A magnetic ring on the end of a hollow motor shaft is read by a fixed sensor. Length errors of gear, shaft and housing add up, so something must set the ring's height when the joint is put together.

- Shaft end: 50 mm outside, 43 mm bore. Leads pass through the bore, so nothing may stand into it.
- Ring: slips over the shaft with a 50.06 mm bore, and its shoulder covers diameters from 44 mm outward. It is bonded in place.
- The space between shaft end and shoulder is 0.8 mm nominally, and anything from 0 to 1.6 mm in practice. It is measured on each joint.
- The reading gap of 0.4 mm must hold to 0.1 mm.
- Speed up to 2,525 rpm; no axial load.
- 300 joints a year.

Since the space is measured on each joint, the cheapest cure is a flat washer picked from a set. The set runs up to 1.6 mm in steps of 0.1 mm, so rounding costs at most 0.05 mm of the 0.1 mm allowed. The middle one is 0.8 mm.

Stainless 304 sheet needs no coating, which would add to the thickness. But ordinary sheet of 1.6 mm may itself be off by some 0.08 mm, and with the rounding that makes 0.13 mm, which is too much. So the washers are cut from precision-rolled strip, ordered to within 0.03 mm: that makes 0.08 mm, and leaves 0.02 mm for the measuring. The outline is laser cut, so every thickness uses the same file and no tool. Tumbling takes off the burr, which would otherwise hold the ring up and tilt it. Washers of up to 0.3 mm would bend in the drum, so they are rubbed flat on fine abrasive paper instead.

The outside is 49.8 mm, so the washer stays inside the ring's bore even when it lies off centre. The hole is 43.6 mm, which clears the shaft's bore by 0.3 mm all round while the washer is centred. The washer can shift 0.13 mm in the ring, and the ring 0.03 mm on the shaft, so at worst 0.14 mm is left. With a hole of 43.2 mm the edge could stand 0.06 mm into the bore. The ring's shoulder then rests on a band from 44 to 49.8 mm.

The model, in OpenSCAD:

```openscad
// Large encoder shim.

$fn = 96;

SHIM_T = 0.8;  // under the motor's ring: chosen from 0 to 1.6 in steps of 0.1, to fill the space measured on each joint, so that the gap holds to 0.1
bearing = 50;
shaft_bore = 43;
eps = 0.01;

module shim_blank() {
    difference() {
        circle(bearing / 2 - 0.1);
        circle(shaft_bore / 2 + 0.3);  // clear of the shaft's bore even when the shim lies off centre
    }
}

linear_extrude(SHIM_T) shim_blank();
```
